The cook turns and lifts a pressure cooker's lid by a long handle. This piece carries that handle on the lid's round skirt. Heights are from the top of the lid's ledge, distances from its axis.

- The skirt's outside radius is 108 mm; it ends at −21 mm.
- Two 5 mm rivets pass through the skirt at −13.5 mm, one on the handle line and one 9° clockwise of it, seen from above.
- The handle rests at +3 mm. Two M5 screws enter it from below, on the handle line at 121 and 135 mm, with 9.2 mm washers.
- Just outside the skirt, the pot's handle passes below at −22 mm.
- A hand may press down on the grip with 50 N at 190 mm.
- Hot, wet surroundings.
- 200,000 pieces a year.

The handle needs a level seat and the skirt offers only an upright, curved wall, so the piece is an angle: a tongue outward and a leg down the skirt. It is blanked from 3 mm stainless 304. The leg is wiped down to the skirt's 108 mm curve, so it lies flat against it, and the piece is then trimmed and pierced.

The leg runs down to −20.5 mm, as far as the skirt supports it. Pressing on the grip pivots it on that lower edge, only 7 mm below the rivets: 50 × 82 / 7 puts at least 585 N on the pair. Across the rivet holes, 50 × 80.5 N·mm on 35.6 mm of width gives about 75 MPa, well under the steel's yield.

The leg is 46 mm wide and off centre, to take in both rivets. The tongue narrows to 22 mm at its tip. Its inside bend of 3 mm ends before the first washer begins. Screw holes are 5.5 mm.

The model, in FreeCAD:

```python
"""Lid bracket. A tongue with a curved leg that is riveted to the skirt, in the lid's coordinates."""

import math

import FreeCAD as App
import Part
from FreeCAD import Vector

LID_R = 108
SKIRT_H = 21
SCREW_HOLE_D = 5.5
BRACKET_CORNER_R = 3
TONGUE_T, TONGUE_X, TONGUE_TIP_W, TONGUE_SCREWS = 3, -143, 22, [(-121, 0), (-135, 0)]
LEG_Y, LEG_Z, TONGUE_FLAT_X = (-20, 26), -20.5, -LID_R - 2 * TONGUE_T  # the tongue's leg, which lies on the skirt
LID_RIVET_ANGLES, LID_RIVET_Z = (0, -9), -13.5  # from the handle's line: both stand between two of the skirt's inward dents, which bear on the pot's lugs, and below the gasket inside the lid
LID_RIVET_D = 5
RIVET_PLAY = 0.2


def bend(radius):
    """The quarter arc from the leg's skin to the tongue's."""
    x, z = LID_R + 2 * TONGUE_T, -TONGUE_T
    d = radius * math.sqrt(0.5)
    return Part.Arc(Vector(x - radius, 0, z), Vector(x - d, 0, z + d), Vector(x, 0, z + radius)).toShape()


def tongue_skin(floor=LEG_Z - 10, reach=30 - TONGUE_X):
    """The ring between the tongue's outer and inner skin."""
    flat = Part.makePolygon([
        Vector(LID_R + 2 * TONGUE_T, 0, TONGUE_T),
        Vector(reach, 0, TONGUE_T),
        Vector(reach, 0, 0),
        Vector(LID_R + 2 * TONGUE_T, 0, 0),
    ])
    leg = Part.makePolygon([
        Vector(LID_R + TONGUE_T, 0, -TONGUE_T),
        Vector(LID_R + TONGUE_T, 0, floor),
        Vector(LID_R, 0, floor),
        Vector(LID_R, 0, -TONGUE_T),
    ])
    profile = Part.Wire([bend(2 * TONGUE_T), *flat.Edges, bend(TONGUE_T), *leg.Edges])
    return Part.Face(profile).revolve(Vector(0, 0, 0), Vector(0, 0, 1), 360)


(low, high), tip = LEG_Y, TONGUE_TIP_W / 2
corners = [(TONGUE_FLAT_X, high), (TONGUE_X, tip), (TONGUE_X, -tip), (TONGUE_FLAT_X, low)]
points = [Vector(x, y, LEG_Z) for x, y in [(0, high), *corners, (0, low), (0, high)]]
outline = Part.Face(Part.makePolygon(points)).extrude(Vector(0, 0, 2 * SKIRT_H))
corner_edges = [e for e in outline.Edges if e.BoundBox.ZLength > SKIRT_H and e.CenterOfMass.x < -1]
outline = outline.makeFillet(BRACKET_CORNER_R, corner_edges)
for x, y in TONGUE_SCREWS:
    outline = outline.cut(Part.makeCylinder(SCREW_HOLE_D / 2, 2 * SKIRT_H, Vector(x, y, LEG_Z)))
tongue = tongue_skin().common(outline)

rivet_hole = Part.makeCylinder(
    (LID_RIVET_D + RIVET_PLAY) / 2,
    3 * TONGUE_T,
    Vector(-LID_R - 2 * TONGUE_T, 0, LID_RIVET_Z),
    Vector(1, 0, 0),
)
for angle in LID_RIVET_ANGLES:
    tongue = tongue.cut(rivet_hole.rotated(Vector(0, 0, 0), Vector(0, 0, 1), angle))

result = tongue
Part.show(result)
```
